Four uprights carry a lidar above a rover's deck. They stand on a rectangle of 100 x 80 mm between centres. Heights below are from the deck's upper face.

The deck is 4 mm thick, and an M5 x 16 screw comes up through it into each upright. At 323 mm a 22 mm plate lies across all four, held by an M5 x 35 screw into each. Lidar, prism and plate weigh about 2 kg, 400 mm up, the camera 1.2 kg, 190 mm up; jolts reach 3 g.

Other things hang on the uprights by M5 screws: a corner bracket at 285 mm on the inner side of each, a box at 30 and 118 mm and a camera beam at 143 mm on the front pair, cable clips at 128 and 248 mm behind one. The lab will want to shift these and add more. Make all four the same; that is 20 a year.

Fittings that move, on all sides and at any height, call for slots rather than drilled holes. A stock 20 x 20 mm slotted profile in 6063 has one on each face, so four equal posts serve all positions, and the only work is sawing and tapping.

A 3 g jolt gives 59 N at 400 mm and 35 N at 190 mm, or 30 Nm. No brace runs along the 80 mm spacing, so the posts bend: a quarter of the 94 N, at half of 323 mm, puts 3.8 Nm on each foot, and the screw, 10 mm from the profile's edge, holds that with 380 N. The four feet thus take 15 of the 30 Nm. The other 15 Nm, shared by two posts on each side of the spacing, pull about another 95 N on each foot screw. Together that is about 475 N, which is little for M5.

Each post is cut to 323 mm. The profile's 4.2 mm core hole takes an M5 thread directly, and I tap it 16 mm deep at both ends. The lower screw enters 12 mm and the upper one 13 mm. The ends must be sawn square, because the plate on top sits on all four. Anodising finishes the posts.

The model, in CadQuery:

```python
"""Mast post."""

import cadquery as cq

RIM_Z = 347
DECK_T = 4
GASKET_SQUEEZED = 1
DECK_Z = RIM_Z + GASKET_SQUEEZED + DECK_T
PROFILE, SLOT_W, SLOT_LIP, SLOT_INSIDE, SLOT_DEPTH, PROFILE_CORE = 20, 6.2, 1.6, 11, 6, 4.2  # 20 x 20 profile with slot 6
PROFILE_TAP = 16
MAST_TOP = 675
MAST_L = MAST_TOP - DECK_Z


def profile_bar(length):
    half, neck = PROFILE / 2, PROFILE / 2 - SLOT_LIP
    slot = [(half, SLOT_W / 2), (neck, SLOT_W / 2), (neck, SLOT_INSIDE / 2), (neck - 1.7, SLOT_INSIDE / 2), (half - SLOT_DEPTH, 2.8)]
    groove = cq.Workplane("XY").polyline(slot + [(u, -v) for u, v in slot[::-1]]).close().extrude(length)
    bar = cq.Workplane("XY").rect(PROFILE, PROFILE).extrude(length).edges("|Z").fillet(1.5)
    for angle in (0, 90, 180, 270):
        bar = bar.cut(groove.rotate((0, 0, 0), (0, 0, 1), angle))
    return bar.cut(cq.Workplane("XY").circle(PROFILE_CORE / 2).extrude(length))


post = profile_bar(MAST_L)
for z in (0, MAST_L - PROFILE_TAP):
    post = post.cut(cq.Workplane("XY", origin=(0, 0, z)).circle(5 / 2).extrude(PROFILE_TAP))  # M5

result = post
```
